Three joints of a grab's linkage use one kind of pin. It runs through two rocker plates and the bearing between them.

- Datum: the middle between the rockers. Each is 20 mm thick, centred 58 mm out, with a 60 mm bore.
- Worst joint for bending: 331 kN, brought in by two bushes centred 23 mm either side of the middle.
- Right end: a retaining flag 6 mm thick, with a 60.2 mm hole, lies on the rocker and is welded to the pin.
- Left end: a cap 5 mm thick, with a 13 mm hole, lies on the other rocker.
- Grease must reach the middle from the right end, by an M10 x 1 nipple that doesn't stand proud of its seat by more than it must.
- Slow swinging under load, with grit about. 450 a year.

Bending decides the steel: 165.5 kN × 35 mm = 5.8 kN·m on a 59.8 mm pin is about 276 MPa, repeated at every grip. I take 42CrMo4, which also accepts induction hardening, so the ground surface resists grit. This steel cracks if it is welded hard or cold, so the hardening stops 15 mm short of the right end, and that end is preheated to about 300 °C for the flag's weld and cooled slowly.

The pin is 142 mm long: 136 mm over the rockers and 6 mm through the flag. It is 0.2 mm under the 60 mm bores, with 2 mm chamfers at both ends.

An axial hole, drilled right through, carries the grease from the right end to a 5 mm cross hole midway between the rockers. When the flag is welded on, the cross hole can be set square to the load, where bending stress is least. The nipple sits in a recess 18 mm wide and 4 mm deep, which shelters its foot.

The left end is tapped M12, 21 mm deep, for the bolt that holds the cap and closes the hole. With flag and cap on, the pin can't wander either way.

The model, in build123d:

```python
"""Rocker pin. z = 0 is its right end, level with the flag's outer face, and z runs to the left; the middle between the rockers is at z = 74."""

from build123d import *

PIN_D, PIN_PLAY = 60, 0.2  # pressing closes a bush by 0.08 of that play
PIN_LEAD = 2
LINK_T = 25
LINK_GAP = 44
ROCKER_T = 20
PLATE_GAP = 1
FLAG_T = 6
END_BOLT = 12
END_BOLT_DEPTH = 21
NIPPLE_D, NIPPLE_PITCH, NIPPLE_DEPTH = 10, 1, 9  # DIN 71412 M10 x 1
GREASE_D = 5
SPOT_D, NIPPLE_RECESS = 18, 4  # spot face under a nipple, and its depth in a pin
LINK_X = (LINK_GAP + LINK_T) / 2
ROCKER_X = LINK_X + (LINK_T + ROCKER_T) / 2 + PLATE_GAP
ROCKER_PIN_X = ROCKER_X + ROCKER_T / 2
ROCKER_PIN_L = 2 * ROCKER_PIN_X + FLAG_T
ON_BASE = (Align.CENTER, Align.CENTER, Align.MIN)
ROCKER_PIN_GREASE = [FLAG_T + ROCKER_PIN_X]
diameter = PIN_D
length = ROCKER_PIN_L
greased = ROCKER_PIN_GREASE
end_bolt = True

with BuildPart() as piece:
    Cylinder((diameter - PIN_PLAY) / 2, length, align=ON_BASE)
    chamfer(piece.edges().filter_by(GeomType.CIRCLE), PIN_LEAD)
    if greased:
        Cylinder((NIPPLE_D - NIPPLE_PITCH) / 2, length if end_bolt else greased[-1] + GREASE_D, align=ON_BASE, mode=Mode.SUBTRACT)
        Cylinder(NIPPLE_D / 2, NIPPLE_RECESS + NIPPLE_DEPTH, align=ON_BASE, mode=Mode.SUBTRACT)
        Cylinder(SPOT_D / 2, NIPPLE_RECESS, align=ON_BASE, mode=Mode.SUBTRACT)
        with Locations(*[Plane((0, 0, z), z_dir=(0, 1, 0)) for z in greased]):
            Cylinder(GREASE_D / 2, diameter, align=ON_BASE, mode=Mode.SUBTRACT)
    if end_bolt:
        with Locations((0, 0, length)):
            Hole(END_BOLT / 2, END_BOLT_DEPTH)
            Hole(10.2 / 2, length / 2)  # tap drill

result = piece.part
```
